Users of a floor scrubber look through this cover to judge dirt and foam in the recovery tank, and take it off by hand to rinse the tank. It closes a neck of 284 x 168 mm with 40 mm corners, on a foam ring that runs 5 to 14 mm inside that outline, while the blower holds 11 kPa of suction. Four M8 hand knobs screw into posts at (±83, ±104) mm from the neck's centre; the post tops lie 8 mm under the cover. A float valve, which must come out with the cover, pushes into a 56 mm hole at (-88, 0), and its sleeve is made for a wall of 8 mm. Dirty water and mild detergent touch it, and 400 are needed a year.

Acrylic is chosen because the cover must be clear, and it can be laser-cut from sheet without a tool. The valve's sleeve asks for 8 mm, and this also bears the suction. Across the short span between the foam's centre lines, 0.011 × 149² / 8 / (8² / 6) gives 2.9 MPa, so even three times that beside the valve's hole is mild for acrylic.

The outline is that of the neck, with four ears 32 mm wide that reach out to the knobs. Their inside corners are rounded to 2.5 mm, because acrylic cracks from sharp notches. The knob holes are 9 mm, which leaves play for the posts' welded positions. As the posts end below the cover, knobs with nothing to stop them would bend the ears over the rim, and even hand-tight would be too much: 1 N m on an M8 knob pulls with about 1000 / (0.2 × 8) = 625 N, and 625 × 20 / (32 × 8² / 6) gives 37 MPa at the root of an ear, where acrylic under a lasting load should stay below about 10 MPa. The posts' designer is therefore asked for a steel spacer bonded to the top of each post, 16 mm across with a 9 mm bore, and cut to leave the 12 mm foam 8 mm thick; its nominal length is 8 mm. The ears then seat on the spacers, which take the knobs' pull and set the squeeze, so the knobs can be hand-tight. An ear then bends only under its share of the foam's push: soft sponge squeezed by a third gives about 0.05 MPa on 7000 mm², or 88 N an ear and 5 MPa at its root. The posts as drawn still lack the spacers, and the cover must not be fitted without them.

CAD program (build123d, mm):

```python
"""Hatch lid."""

from functools import cache
from build123d import *

SIDES = (1, -1)
CUT = Mode.SUBTRACT
M8_CLEAR = 9
HATCH = (284, 168)
HATCH_X = -62
HATCH_R = 40
HATCH_KNOB = (83, 104)
FLOAT = (-150, 0)
FLOAT_D = 56
TANK_LID_T = 8


def outline(points, radius=0):
    """A face within the points, its corners rounded by radius."""
    area = sum(a[0] * b[1] - b[0] * a[1] for a, b in zip(points, [*points[1:], points[0]]))
    face = Face(Wire.make_polygon(points if area > 0 else points[::-1]))
    return face.fillet_2d(radius, face.vertices()) if radius else face


def oblong(width, height, radius=0, at=(0, 0)):
    return outline([(at[0] + i * width / 2, at[1] + j * height / 2) for i, j in ((-1, -1), (1, -1), (1, 1), (-1, 1))], radius)


def rounds(d, spots, start, end, plane=Plane.XY, mode=Mode.ADD):
    """Round bosses at the spots of a plane, from start to end along its normal."""
    add([plane * Solid.make_cylinder(d / 2, end - start, Plane((*spot, start))) for spot in spots], mode=mode)


def holes(d, spots, start=-1, end=20, plane=Plane.XY):
    rounds(d, spots, start, end, plane, CUT)


def four(x, y):
    return [(i * x, j * y) for i in SIDES for j in (SIDES if y else (1,))]


def two(x, y=0):
    return [(s * x, y) for s in SIDES]


HATCH_KNOBS = [(HATCH_X + x, y) for x, y in four(*HATCH_KNOB)]


def hatch(more=0):
    """The plan of the recovery tank's neck, about that tank's middle."""
    return oblong(HATCH[0] + 2 * more, HATCH[1] + 2 * more, HATCH_R + more, (HATCH_X, 0))


@cache
def make_hatch_lid():
    """Carries the float valve, whose cage comes out with it."""
    with BuildPart() as part:
        with BuildSketch() as sketch:
            add(hatch())
            with Locations(*((HATCH_X + x, 0) for x, _ in two(HATCH_KNOB[0]))):
                SlotCenterToCenter(2 * HATCH_KNOB[1], 32, rotation=90)
            fillet(sketch.vertices().filter_by(lambda v: abs(abs(v.Y) - HATCH[1] / 2) < 0.1 and abs(v.X - HATCH_X) < HATCH[0] / 2 - HATCH_R - 1), 2.5)
        extrude(amount=TANK_LID_T)
        holes(M8_CLEAR, HATCH_KNOBS)  # the ears need 8 mm spacers on the posts to seat on
        holes(FLOAT_D, [FLOAT])
    return part.part


result = make_hatch_lid()
```
